Each front tube of a mower's protective cage ends above a solid steel post and has to be removable from it, 400 joints a year. The post's top is 34.9 mm wide and 44.5 mm deep, with an M10 thread on its centre line 30 mm behind its front edge; the 25.4 mm tube comes down vertically with its axis exactly over that front edge, and ends 6.35 mm above the post. Branches or a slide against a tree may load the tube downward with 2.5 kN, and the screw must be reachable with a socket wrench in spite of mud.

The tube and the screw cannot share one place, so a small plate joins them: tube welded at the front, screw behind. It is laser-cut from 6.35 mm S235, which fills the gap between tube and post.

The plate is 34 × 62 mm, just narrower than the post. It reaches 18 mm ahead of the post, which leaves about 5 mm in front of the tube for the weld. The 11 mm hole stands 30 mm behind the tube's axis, so there are 17 mm from the screw's middle to the tube's wall, enough for a socket.

Half of the tube hangs over the post's edge. Half of 2.5 kN acting about 8 mm out gives 10 N m, or 44 MPa in the plate's full width, so no rib is needed. The corners are rounded by 5 mm.

The part in FreeCAD (millimetres):

```python
"""Cage foot. z = 0 is the post's top; the front is toward -y, and the post's front edge, with the tube's axis over it, lies at y = -476."""

import FreeCAD as App
import Part
from FreeCAD import Vector

HEAVY = 6.35
CLEAR = {3: 3.4, 4: 4.5, 5: 5.5, 6: 6.6, 8: 9, 10: 11, 12: 13.5}
CAGE_BOLT_Y, FOOT_Y = -446, (-494, -432)


def holes(plate, d, *centres):
    """Round holes through the plate."""
    return plate.cut([Part.makeCylinder(d / 2, HEAVY + 2, Vector(x, y, -1)) for x, y in centres])


foot = Part.makeBox(34, FOOT_Y[1] - FOOT_Y[0], HEAVY, Vector(-34 / 2, FOOT_Y[0], 0))
foot = foot.makeFillet(5, [e for e in foot.Edges if e.BoundBox.ZLength > HEAVY / 2])
foot = holes(foot, CLEAR[10], (0, CAGE_BOLT_Y))

result = foot
Part.show(result)
```
